- Holds the outer end of a small liquid pump under a drone's plastic tank. The pump's other end sits in a rubber grommet.
- Datum: centre of the pump's flat outer face; x outward along the pump, z up.
- Pump: 48 mm across, 0.32 kg, with two M4 threads level with its axis, 30 mm apart. A 4 mm lead leaves at the centre.
- Tank floor above: it rises outward at 13°. Two M4 threaded inserts sit 24 mm inboard and 41 mm up, 66 mm apart. Their flanges stand 2 mm off the tank.
- Shock: three times gravity in a hard landing, plus steady vibration.
- Drips of crop chemicals.
- 2,000 a year.

Two flat faces have to be joined, one upright and one sloping at 13°, so a single bend in sheet does the job. The legs stand 77° apart. 5052-H32 bends without cracking at an inside radius of 2 mm, equal to its thickness, and anodising protects it.

The load is small. 0.32 kg at three times gravity is 9.4 N, and over 41 mm it gives 0.39 N m. Across the 82 mm width at the bend, 2 mm sheet has 55 mm³, so it sees 7 MPa, which leaves plenty for vibration.

- The width follows from the inserts: 66 mm between them and 8 mm beyond each.
- The upright leg reaches 22 mm below the pump's axis. Its lower corners are cut away at a slant, since the pump's screws are only 30 mm apart and the metal there would carry nothing.
- All four screw holes are 4.5 mm, to take up the moulded tank's tolerance.
- A 9 mm hole lets the lead out at the centre.

The part in FreeCAD (millimetres):

```python
"""Pump bracket."""

from math import radians, tan
import FreeCAD as App
import Part
from FreeCAD import Vector

SIDES = (1, -1)
sump_z = 280
tank_vee = 13  # slope of the floor toward the sump
seal_t = 2
pump_z, pump_end, pump_screw_y, pump_foot_x, pump_foot_y, bracket_t = 255, 134, 15, 110, 33, 2


def prism(points, direction):
    """A closed polygon, extruded along the direction."""
    return Part.Face(Part.makePolygon(points + points[:1])).extrude(direction)


def round_corner(solid, x, z, radius):
    """Round the edge that runs along y through x and z."""
    edges = [e for e in solid.Edges
             if abs(e.CenterOfMass.x - x) < 1e-4 and abs(e.CenterOfMass.z - z) < 1e-4]
    return solid.makeFillet(radius, edges)


def pump_foot(y):
    """On the tank's sloping floor, seen from the pump's bracket; z out of the wall."""
    z = sump_z + (pump_foot_x - 40) * tan(radians(tank_vee)) - pump_z
    return App.Placement(Vector(pump_foot_x - pump_end, y, z), App.Rotation(Vector(0, 1, 0), 180 - tank_vee))


pump_bracket_w, pump_bracket_drop, pump_bracket_lip, pump_bracket_toe = 2 * pump_foot_y + 16, 22, 8, 20


def pump_bracket_corner():
    """Height at which the outer faces of the bracket's two legs meet."""
    foot = pump_foot(0).multVec(Vector(0, 0, seal_t))
    return foot.z + (bracket_t - foot.x) * tan(radians(tank_vee))


foot = pump_foot(0)
outer_tip, inner_tip = (foot.multVec(Vector(pump_bracket_lip, 0, seal_t + t)) for t in (0, bracket_t))
inner = inner_tip.z - inner_tip.x * tan(radians(tank_vee))
corner = pump_bracket_corner()

profile = [(0, -pump_bracket_drop), (bracket_t, -pump_bracket_drop), (bracket_t, corner),
           (outer_tip.x, outer_tip.z), (inner_tip.x, inner_tip.z), (0, inner)]
bracket = prism([Vector(x, -pump_bracket_w / 2, z) for x, z in profile], Vector(0, pump_bracket_w, 0))
bracket = round_corner(bracket, bracket_t, corner, 2 * bracket_t)
bracket = round_corner(bracket, 0, inner, bracket_t)

cuts = []
for side in SIDES:
    cuts.append(prism([Vector(-1, side * pump_bracket_toe, -pump_bracket_drop),
                       Vector(-1, side * pump_bracket_w / 2, pump_bracket_drop),
                       Vector(-1, side * pump_bracket_w / 2, -pump_bracket_drop)], Vector(4, 0, 0)))
    cuts.append(Part.makeCylinder(4.5 / 2, 4, Vector(-1, side * pump_screw_y, 0), Vector(1, 0, 0)))
    foot_hole = Part.makeCylinder(4.5 / 2, 6)
    foot_hole.Placement = pump_foot(side * pump_foot_y)
    cuts.append(foot_hole)
cuts.append(Part.makeCylinder(9 / 2, 4, Vector(-1, 0, 0), Vector(1, 0, 0)))

for tool in cuts:
    bracket = bracket.cut(tool)

result = bracket.removeSplitter()
Part.show(result)
```
